Design the quick-release plate that stays on the camera.

It slides sideways into a gimbal mount and should also fit ordinary 38 mm dovetail clamps with 45° flanks.
- Camera: 1/4-20 thread, 6 mm deep. The screw's head is 10.5 mm across and 2.5 mm high and must not touch the mount's floor.
- Two rubber strips, 8 mm wide and 1 mm thick, go between plate and camera.
- The mount's catch is a 2 mm tooth, 1.4 mm high. With the plate home it sits 12.5 mm off the centreline, on the right as one slides the plate in with the camera upright, and 18.5 mm from the screw, towards the side where the plate enters. Pressing a button moves it 3.5 mm towards the centreline.
- The plate must click in without the button and come out only with it.
- Load 64 N, in any direction.
- Height at most 6.5 mm, length at most 50 mm.
- 30,000 a year.

The clamps fix the flanks, so the freedom lies in the thickness and in what is hidden underneath. I extrude the section in 6063-T6, cut it to 43 mm, mill the catch's track and anodise it.

It is 5.5 mm thick. A groove along the underside, 11 mm wide and 2.7 mm deep, swallows the screw's head with 0.2 mm to spare and leaves 2.8 mm of metal for it to pull on. On top, two shallow grooves locate the rubber strips, which stand 0.6 mm proud, so the camera rests on rubber.

The track is 1.7 mm deep for the 1.4 mm tooth. A ramp at its mouth pushes the tooth aside as the plate enters, and the tooth springs into a short bay when the plate is home. The way out is a lane 3.5 mm nearer the centreline, open only when the button is pressed. Chamfers of 3 mm on the leading corners help it find the channel.

CAD program (CadQuery, mm):

```python
"""Upper plate."""

import cadquery as cq

PIN_TRAVEL = 3.5
TRACK_W = 3
TRACK_DEPTH = 1.7
TRACK_RAMP = 8
UPPER_TOOTH = (18.5, 12.5)
LEAD_IN = 3
ARCA_HALF = 19
ARCA_H = 5.5
ARCA_X = (-21.5, 21.5)


def mirrored(half):
    return [*half, *[(-x, y) for x, y in reversed(half)]]


def dovetail(half, height):
    """Half of a 45 degree slide on z = 0: a land of 1, and a flank 3 deep."""
    return [(half, 0), (half, 1), (half - 3, 4), (half - 3, height)]


def catch_track(on, start, end, mouth):
    """In a plate's underside: the bay in which the catch's tooth rests from start to end, and the lane by which it leaves when pressed. The ramp at the mouth lets the plate click in."""
    r = TRACK_W / 2
    bay = (
        cq.Workplane(on)
        .center((start + end) / 2, -PIN_TRAVEL / 2)
        .rect(end - start + 2, PIN_TRAVEL + TRACK_W)
        .extrude(-TRACK_DEPTH)
        .edges("|Z")
        .fillet(r)
    )
    lane = (
        cq.Workplane(on)
        .polyline([(end - 0.5, -PIN_TRAVEL - r), (mouth, -PIN_TRAVEL - r), (mouth, r), (mouth - TRACK_RAMP, r - PIN_TRAVEL), (end - 0.5, r - PIN_TRAVEL)])
        .close()
        .extrude(-TRACK_DEPTH)
    )
    return bay.union(lane)


UPPER_TRACK = (-UPPER_TOOTH[0], 1.2 - UPPER_TOOTH[0], -ARCA_X[0])


def lead_in(half, end, height):
    """The two corners with which a slide that runs along x enters its channel."""
    corner = (
        cq.Workplane("XY")
        .polyline([(end + LEAD_IN, half), (end, half), (end, half - LEAD_IN)])
        .close()
        .extrude(height)
    )
    return corner.mirror("XZ", union=True)


ARCA_GROOVE = 2.7
UPPER_SECTION = mirrored([(5.5, ARCA_GROOVE), (5.5, 0), *dovetail(ARCA_HALF, ARCA_H), (14.5, ARCA_H), (14.5, ARCA_H - 0.4), (6, ARCA_H - 0.4), (6, ARCA_H)])

underside = cq.Plane(origin=(0, UPPER_TOOTH[1], 0), xDir=(-1, 0, 0), normal=(0, 0, -1))

plate = (
    cq.Workplane("YZ", origin=(ARCA_X[0], 0, 0))
    .polyline(UPPER_SECTION)
    .close()
    .extrude(ARCA_X[1] - ARCA_X[0])
    .cut(catch_track(underside, *UPPER_TRACK))
    .cut(lead_in(ARCA_HALF, ARCA_X[0], ARCA_H))
    .cut(cq.Workplane("XY", origin=(0, 0, ARCA_H)).circle(6.5 / 2).extrude(-4))
)

result = plate
```
